A robot's cables rise through the middle of its turning base joint, and this part keeps them apart from the joint's grease. Heights count upward from the fixed base's reducer seat. Below it the base has a recess 111 mm across and 6.2 deep, then a 90 mm bore down to −28. The reducer's fixed carrier lies on the seat and has a 94 mm bore up to 54; above it a gear turns with a 96 mm bore up to 139. A 90 × 110 × 12 lip seal in the turret, at 160 to 172, runs on the part at up to 175°/s. The cable bundle is 66 mm across and twists by half a turn each way. Forty are needed a year.

The seal sets the outside at 90 mm, and the carrier's bore leaves 2 mm round it. I turn it from C45 tube with a bore of 82.55, so the 66 mm bundle has about 8 mm of room all round and the wall is 3.7. Where the seal runs, the outside is then plunge-ground to Ra 0.2 to 0.8, because the fine spiral that turning leaves can carry grease past the lip.

The foot is pressed into the base over 19.8 mm with 0.08 interference. Even in a rigid bore that strains the wall to only 205,000 × 0.08 / 90 = 182 MPa. A collar, 110 across and 6 high, sits in the recess and stops 0.2 below the seat. The carrier's smaller bore covers it, so the pipe cannot climb out if the press fit loosens.

The top stands at 186, clear above the seal, so grease has to pass the lip to reach the cables. Its last 8 mm taper to 85.3, which eases the lip on when the turret is lowered. The taper starts at 178, above the seal's running place.

CAD program (FreeCAD, mm):

```python
"""J1 cable pipe. Here z counts up from the base's mounting face, which lies 186 below its reducer seat."""

import FreeCAD as App
import Part
from FreeCAD import Vector

LEAD = 0.5  # lead-in of bores and shaft ends
VERY_TIGHT = 0.08
J1_CARRIER = (279, 186, 300)  # diameter, bottom, top
J1_PIPE = (90, 82.55, 110, 160, 372)  # outside, bore, collar; bottom, top
SEAL_LEADS = {25: (22.5, 3.5), 50: (46.4, 6), 90: (85.3, 8)}  # DIN 3760, by shaft: its end's diameter, and the taper's length
Z = Vector(0, 0, 1)


def stepped(*steps):
    """A turned profile from (diameter, from, to) steps: the outside going up, then the bore coming down."""
    points = [(d / 2, z) for d, a, b in steps for z in (a, b)]
    return [p for p, q in zip(points, points[1:] + points[:1]) if p != q]


def broken(profile, size=LEAD):
    """A turned profile with a chamfer on each square outside corner that has room for it."""
    points = []
    for a, b, c in zip(profile[-1:] + profile[:-1], profile, profile[1:] + profile[:1]):
        back, on = Vector(*a) - Vector(*b), Vector(*c) - Vector(*b)
        if b[0] > 0 and back.cross(on).z < 0 and abs(back.dot(on)) < 1e-6 and min(back.Length, on.Length) > 2.5 * size:
            for way in (back, on):
                p = Vector(*b) + way * (size / way.Length)
                points.append((p.x, p.y))
        else:
            points.append(b)
    return points


def turned(profile):
    points = [Vector(r, 0, z) for r, z in profile]
    face = Part.Face(Part.makePolygon(points + points[:1]))
    return face.revolve(Vector(0, 0, 0), Z, 360)


def seal_lead(d, end, way):
    """The taper on which a seal's lip is eased onto a shaft, as two points of a profile going up."""
    small, length = SEAL_LEADS[d]
    return [(d / 2, end - way * length), (small / 2, end)][::way]


J1_PIPE_PROFILE = broken(
    stepped((J1_PIPE[0] + VERY_TIGHT, J1_PIPE[3], J1_CARRIER[1] - 6.2), (J1_PIPE[2], J1_CARRIER[1] - 6.2, J1_CARRIER[1] - 0.2))
    + [(J1_PIPE[0] / 2, J1_CARRIER[1] - 0.2), *seal_lead(J1_PIPE[0], J1_PIPE[4], 1), *stepped((J1_PIPE[1], J1_PIPE[4], J1_PIPE[3]))]
)

result = turned(J1_PIPE_PROFILE)
Part.show(result)
```
